A laser scanner sits in a notch at the front of a robot's deck and must be removable from below, with the mast and shells above left alone.

Datum: deck's underside, at the middle of its four M4 threads.

- Threads: ±54 mm across, ±11 mm fore and aft, in 5 mm steel.
- Notch: 86 mm wide about the middle, open to the front, its rear edge 59 mm behind the datum.
- Scanner: 72 mm across, 41 mm high, 190 g. Its flat base must lie 23 mm above the datum, level, with its axis 19 mm ahead. It has four M3 threads on a 30 mm square in its base.
- Below the deck, 75 mm is free once the cables that cross there are unplugged. They lie from 20 mm down, all but the ultrasonic sensor's 3 mm lead: it runs fore and aft under the scanner's middle, 11 mm above the datum, and loops down below the deck.
- Jolts from door sills; take five times the scanner's weight.
- Indoors. Quantity: 800 a year.

The scanner must stand above the deck yet leave downward, so its support has to pass up through the notch and be screwed on from below. A low hat does this: the brim lies under the deck and the crown rises 23 mm.

The crown is 78.5 mm wide outside, which holds the 72 mm scanner and leaves nearly 4 mm to each side of the notch. The brim reaches 62 mm either way, 8 mm past its screws. From front to rear the hat is 62 mm, enough for both screw patterns.

Five times the scanner's weight is only 9 N, so strength does not decide. Level does. Both legs are bent alike from one 2.5 mm aluminium sheet, and the sheet stays stiff where the crown overhangs the brim's screws in front.

It is laser-cut, with four 4.5 mm holes in the brim and four 3.4 mm holes in the crown.

The model, in CadQuery:

```python
"""Lidar bracket. A hat whose brim is screwed under the deck.

The origin lies in the deck's underside, 167 mm behind the brief's datum; y points to the rear, z up.
"""

import cadquery as cq

SIDES = (-1, 1)
CLEAR = {2: 2.4, 3: 3.4, 4: 4.5, 5: 5.5, 6: 6.6, 8: 9}


def grid(width, length, x=0, y=0):
    return [(x + i * width / 2, y + j * length / 2) for j in SIDES for i in SIDES]


BRACKET_T = 2.5
UPPER_Z = 189
LIDAR_Y = -186
LIDAR_Z = 212
LIDAR_HOLES = grid(30, 30)
LIDAR_FEET = grid(108, 22, 0, -167)

t, top = BRACKET_T, LIDAR_Z - UPPER_Z
x, tip, rear = 38, LIDAR_FEET[1][0] + 8, LIDAR_FEET[2][1] + 8
outer, inner = x + t / 2, x - t / 2

bracket = (
    cq.Workplane("XZ", origin=(0, rear, 0))
    .polyline([
        (-tip, 0), (-outer, 0), (-outer, top), (outer, top), (outer, 0), (tip, 0),
        (tip, -t), (inner, -t), (inner, top - t), (-inner, top - t), (-inner, -t), (-tip, -t),
    ])
    .close()
    .extrude(rear - LIDAR_Y + 24)
)

# each bend has an inside radius of t
bracket = bracket.edges("|Y and (not (<X or >X or <Z or >Z))").fillet(t)
bracket = bracket.edges("|Y and (<Z or >Z) and (not (<X or >X))").fillet(2 * t)

bracket = (
    bracket.faces(">Z")
    .workplane(origin=(0, 0, 0))
    .pushPoints(LIDAR_FEET)
    .hole(CLEAR[4])
    .faces(">Z")
    .workplane(origin=(0, 0, 0))
    .pushPoints([(u, LIDAR_Y + v) for u, v in LIDAR_HOLES])
    .hole(CLEAR[3])
)

result = bracket
```
